- Holds the motor of a prosthetic hand, fixes it to a frame plate, and closes one end of its gear case.
- Datum: the plate's outer face, z = 0, z into the hand, on the motor's axis.
- Plate: 2.5 mm thick, bore 24.04 mm, M2 threads on a radius of 14.7 mm at ±30.5° and ±108° from +x. Its edges lie at y = ±16.8; lugs cover its face beyond x = −10.
- Motor: 22 × 24 mm, front face at z = 6.4, pilot 7 × 1 mm, three M2 threads 4 mm deep on a radius of 6 mm. Terminals and plug reach back to z = −19.8.
- Gear case: end face at z = 7.2, plain bore 21.04 mm for 1.1 mm, then thread M21 × 0.5. Inside, a flat washer of 20.2 mm bears on this part at z = 10.9 with up to 340 N.
- Rear cap: bore 24.1 mm, floor at z = −20.3, lugs reaching in to 23.3 mm across, 8.7 to 10.3 mm from the floor.
- Two 0.6 mm wires arrive on the −x side, bound for the plug.
- 500 a year.

Almost every interface is round and on one axis, so this is a turned 6061 part with a little milling. Aluminium also carries the motor's heat to the plate.

The tube is 24 mm outside and 22.1 mm inside, a wall of 0.95 mm. It runs back to z = −20.3 and so shields the terminals. A shallow groove takes the cap's lugs; a 1 mm ramp on its rear side lets the cap be pulled off again.

The floor between motor and washer is 4.5 mm thick. The motor's screws are countersunk there, so the washer lies flat. Ahead of the shoulder, a plain 21 mm land centres the gear case, which the thread alone would not do; then come a relief and the thread.

The flange is 35 mm across and 1.7 mm thick, trimmed to the plate's edges and 0.4 mm clear of the lugs. A slot 2.5 mm wide runs 14.8 mm in from the open end, 4.5 mm past the cap's mouth, and lets the wires in.

The model, in build123d:

```python
"""Motor housing, about the motor's axis. The plate's outer face, the brief's z = 0, lies at z = -11.5 here; MOTOR and LUG_X count x from 43 mm behind the axis."""

import math
from build123d import *

def polar(r, angle, about=(0, 0)):
    return about[0] + r * math.cos(math.radians(angle)), about[1] + r * math.sin(math.radians(angle))


LEAD = -0.3
PLAY = 0.1
RUN = 0.04
SUNK_HEAD = {2: 4.4, 3: 6.3}  # countersinks in which ISO 7046 heads lie flush
MOTOR = (43, 0)
PLATE_T = 2.5
PLATE_IN = -9
PLATE_OUT = PLATE_IN - PLATE_T
ROOT_HALF = 16.8
LUG_X = 33
MOTOR_D = 22
MOTOR_FACE = -5.1
MOTOR_PILOT = 7
MOTOR_SCREW_R = 6
MOTOR_SCREW_ANGLES = (60, 180, 300)
HOUSING_D = 24
HOUSING_END = -31.8
SEAM = -4.3
FLOOR_TOP = -0.6
BARREL_THREAD = 21
LAND_L, RELIEF_W = 0.8, 0.8  # a plain land behind the thread centres the gear case
FLANGE_D, FLANGE_T, FLANGE_BLEND, FLANGE_SCREW_R, FLANGE_SCREW_ANGLES = 35, 1.7, 0.7, 14.7, (30.5, -30.5, 108, -108)
SLOT_W, SLOT_END = 2.5, -17
BEAD_D = 23.3
BEAD_L = 1.6
BEAD_RAMP = 1
MOTOR_CAP_L = 12
MOTOR_CAP_T = 1.7


def strokes(corners):
    """The closed outline through corners (x, y, radius or -chamfer), as lines (from, to) and arcs (from, through, to)."""
    pieces, spots = [], [Vector(c[:2]) for c in corners]
    for k, corner in enumerate(corners):
        here, size = spots[k], corner[2] if len(corner) > 2 else 0
        a, b = (spots[k - 1] - here).normalized(), (spots[(k + 1) % len(spots)] - here).normalized()
        half = math.acos(max(-1, min(1, a.dot(b)))) / 2
        back = size / math.tan(half) if size > 0 else -size
        crown = [here + (a + b).normalized() * (size / math.sin(half) - size)] if size > 0 else []
        pieces.append([here + a * back, *crown, here + b * back])
    path = [s for piece, after in zip(pieces, pieces[1:] + pieces[:1]) for s in (piece, [piece[-1], after[0]])]
    return [[(p.X, p.Y) for p in s] for s in path if (s[0] - s[-1]).length > 1e-6]


def outline(corners, plane=Plane.XY):
    with BuildSketch(plane) as sketch:
        with BuildLine():
            for stroke in strokes(corners):
                (ThreePointArc if len(stroke) == 3 else Line)(*stroke)
        make_face()
    return sketch.sketch


def half_section(profile):
    """The sketch to revolve about z, from corners (diameter, z, radius or -chamfer)."""
    return outline([(d / 2, *rest) for d, *rest in profile], Plane.XZ)


def radial(angle, r, z):
    """A plane on a round face, looking outward."""
    return Plane((*polar(r, angle), z), x_dir=(0, 0, 1), z_dir=(*polar(1, angle), 0))


FLANGE_AT = PLATE_OUT - FLANGE_T
LAND_TOP = SEAM + LAND_L
RELIEF_D, RELIEF_TOP = BARREL_THREAD - 0.8, LAND_TOP + RELIEF_W
CAP_DEPTH = MOTOR_CAP_L - MOTOR_CAP_T
CAP_GROOVE = (BEAD_D - RUN, HOUSING_END + CAP_DEPTH - BEAD_L, HOUSING_END + CAP_DEPTH)
HOUSING = [(MOTOR_D + PLAY, HOUSING_END, -0.2), (HOUSING_D, HOUSING_END, LEAD), (HOUSING_D, CAP_GROOVE[1] - BEAD_RAMP), CAP_GROOVE[:2], CAP_GROOVE[::2], (HOUSING_D, CAP_GROOVE[2]), (HOUSING_D, FLANGE_AT, FLANGE_BLEND),
           (FLANGE_D, FLANGE_AT, LEAD), (FLANGE_D, PLATE_OUT), (HOUSING_D, PLATE_OUT), (HOUSING_D, SEAM, LEAD), (BARREL_THREAD, SEAM), (BARREL_THREAD, LAND_TOP),
           (RELIEF_D, LAND_TOP), (RELIEF_D, RELIEF_TOP), (BARREL_THREAD, RELIEF_TOP), (BARREL_THREAD, FLOOR_TOP, LEAD), (MOTOR_PILOT + RUN, FLOOR_TOP), (MOTOR_PILOT + RUN, MOTOR_FACE), (MOTOR_D + PLAY, MOTOR_FACE)]
FLANGE_FLAT, FLANGE_SINK = LUG_X + 0.4 - MOTOR[0], 3.9
MOTOR_SCREWS = [polar(MOTOR_SCREW_R, a) for a in MOTOR_SCREW_ANGLES]

with BuildPart() as housing:
    revolve(half_section(HOUSING), Axis.Z)
    with BuildSketch(Plane.XY.offset(FLANGE_AT)):  # the flange is trimmed to the plate and clears the lugs on it
        Circle(FLANGE_D)
        add(outline([(FLANGE_FLAT, -ROOT_HALF), (FLANGE_D, -ROOT_HALF), (FLANGE_D, ROOT_HALF), (FLANGE_FLAT, ROOT_HALF)]), mode=Mode.SUBTRACT)
        Circle(HOUSING_D / 2, mode=Mode.SUBTRACT)
    extrude(amount=FLANGE_T, both=True, mode=Mode.SUBTRACT)
    with Locations(*(Pos(*polar(FLANGE_SCREW_R, a), FLANGE_AT) * Rot(180, 0, 0) for a in FLANGE_SCREW_ANGLES)):
        CounterSinkHole(2.2 / 2, FLANGE_SINK / 2, FLANGE_T, 90)
    with Locations(*((*at, FLOOR_TOP) for at in MOTOR_SCREWS)):
        CounterSinkHole(2.2 / 2, SUNK_HEAD[2] / 2, FLOOR_TOP - MOTOR_FACE, 90)
    with BuildSketch(radial(180, HOUSING_D / 2, HOUSING_END)):  # way in for the motor's leads
        SlotOverall(2 * (SLOT_END - HOUSING_END), SLOT_W)
    extrude(amount=-2, mode=Mode.SUBTRACT)

result = housing.part
```
